Design the intermediate gear of a paper drive. It takes the motor's motion, slows it and passes it to a roller that leaves and re-enters mesh whenever the paper drawer is opened. Distances run outward from the chassis flange.

- Axle: 5 mm across, with a shoulder at 2.3 and a retaining clip at 19.7.
- Roller gear: 18 teeth, module 0.8, from 1.5 to 8.5, with its axis 14.1 away. Its 5 mm shaft ends at 10.5.
- Motor gear: 18 teeth, module 0.8, from 13 to 20, with its axis 25.3 away.
- A lug on the drawer passes 15 below the axle and reaches out to 12. Keep at least 3 from it.

Both centre distances include 0.1 of play. The motor stalls at 0.12 N m, and the gear turns at about 60 rpm. It should run quietly without oiling. 5,000 a year.

The centre distances fix the teeth: 2 x 14.0 / 0.8 - 18 = 17 toward the roller and 2 x 25.2 / 0.8 - 18 = 45 toward the motor. Both gears are one PA6 moulding, which runs dry on steel and needs no joint between them.

The 17-tooth gear is 8 mm wide and overlaps the roller's gear by 6 mm. At stall it carries 0.12 x 45/18 / 0.0068 = 44 N. Its tips are pointed, so that the returning gear finds a gap.

With square corners its teeth would be too weak for a stall. Their roots would be only 1.14 mm thick, so 44 N on one tip, 1.8 mm above, would give 6 x 44 x 1.8 / (6 x 1.14²) = 61 MPa, and PA6 in room air yields at about 45. So each gap ends in one round of 0.5 mm radius, from flank to flank. The weakest section is then 1.26 mm thick and 1.52 mm below the load, and sees 6 x 44 x 1.52 / (6 x 1.26²) = 42 MPa, and less in truth, as two teeth share the load when it is at a tip. The rounds begin 0.3 mm below the part of the flanks that the roller's gear touches.

The large wheel would strike the drawer's lug if it sat beside the small one. A 16 mm hub carries it out to 16 mm from the flange, 4 mm clear of the lug and beyond the end of the roller's shaft.

A solid hub would sink as it cools, so it is cored out round the bearing. The bore is 5.2 mm with chamfered ends, and the whole is 17 mm long, with 0.4 mm of end play.

The model, in CadQuery:

```python
"""Idler; z = 0 at its end toward the chassis flange, 2.5 mm from it."""

from math import acos, cos, degrees, radians, sin, tan
import cadquery as cq


def polar(centre, r, angle):
    return centre[0] + r * cos(radians(angle)), centre[1] + r * sin(radians(angle))


MODULE = 0.8
IDLER_TEETH = 17
WHEEL_TEETH = 45
IDLER_FACE = 8
IDLER_STEP = 13.5
WHEEL_FACE = 3.5
IDLER_L, IDLER_CORE, IDLER_BORE = IDLER_STEP + WHEEL_FACE, IDLER_STEP - 2, 5.2


def peg(d, z0, z1, draft=0.6):
    """Round boss or core pin, d across at z0 and growing up to z1."""
    top = d / 2 + (z1 - z0) * tan(radians(draft))
    return cq.Workplane(obj=cq.Solid.makeCone(d / 2, top, z1 - z0, cq.Vector(0, 0, z0)))


def gear(teeth, z=0):
    """Involute spur teeth of 20 degrees, 0.08 thin for backlash; their pointed tips find the mesh as the drawer shuts."""
    r = MODULE * teeth / 2
    base, root = r * cos(radians(20)), r - 1.45 * MODULE
    involute = lambda a: degrees(tan(a) - a)
    half = lambda at: 90 / teeth - degrees(0.04 / r) + involute(radians(20)) - involute(acos(min(base / at, 1)))
    start = max(base, root)
    radii = [start + (r + MODULE - start) * i / 2 for i in range(3)]
    gap = radians(180 / teeth - half(start))
    foot = root * cos(gap) / (1 - sin(gap))  # where a round as wide as the gap meets the flanks; the large wheel's are too short for it
    outline = cq.Workplane("XY", origin=(0, 0, z)).moveTo(*polar((0, 0), start, -half(start)))
    for i in range(teeth):
        a, b = 360 * i / teeth, 360 * (i + 1) / teeth
        rising, falling = [[polar((0, 0), at, a + side * half(at)) for at in radii] for side in (-1, 1)]
        outline = (
            outline.threePointArc(rising[1], rising[2])
            .lineTo(*polar((0, 0), r + 1.2 * MODULE, a))
            .lineTo(*falling[2])
            .threePointArc(falling[1], falling[0])
        )
        floor = [polar((0, 0), root, a + half(start)), polar((0, 0), root, b - half(start))] * (root < base <= foot)
        if foot < base:  # the round keeps the small gear's roots strong enough for a stall
            outline = outline.lineTo(*polar((0, 0), foot, a + half(start)))
            outline = outline.threePointArc(polar((0, 0), root, (a + b) / 2), polar((0, 0), foot, b - half(start)))
        for point in [*floor, polar((0, 0), start, b - half(start))]:
            outline = outline.lineTo(*point)
    return outline.close()


idler = (
    gear(IDLER_TEETH).extrude(IDLER_FACE)
    .union(peg(16, IDLER_FACE, IDLER_STEP, draft=5))  # this hub leaves room for the end of the roller's shaft
    .union(gear(WHEEL_TEETH, IDLER_STEP).extrude(WHEEL_FACE))
    .cut(peg(13, IDLER_CORE, IDLER_L, draft=2))  # cored out round the bearing
    .union(peg(8.6, IDLER_CORE, IDLER_L, draft=-2))
    .cut(cq.Workplane("XY").circle(IDLER_BORE / 2).extrude(IDLER_L))
)
idler = (
    idler.edges("%CIRCLE")
    .filter(lambda e: e.IsClosed() and e.radius() < IDLER_BORE / 2 + 0.1)
    .chamfer(0.5)
)

result = idler
```
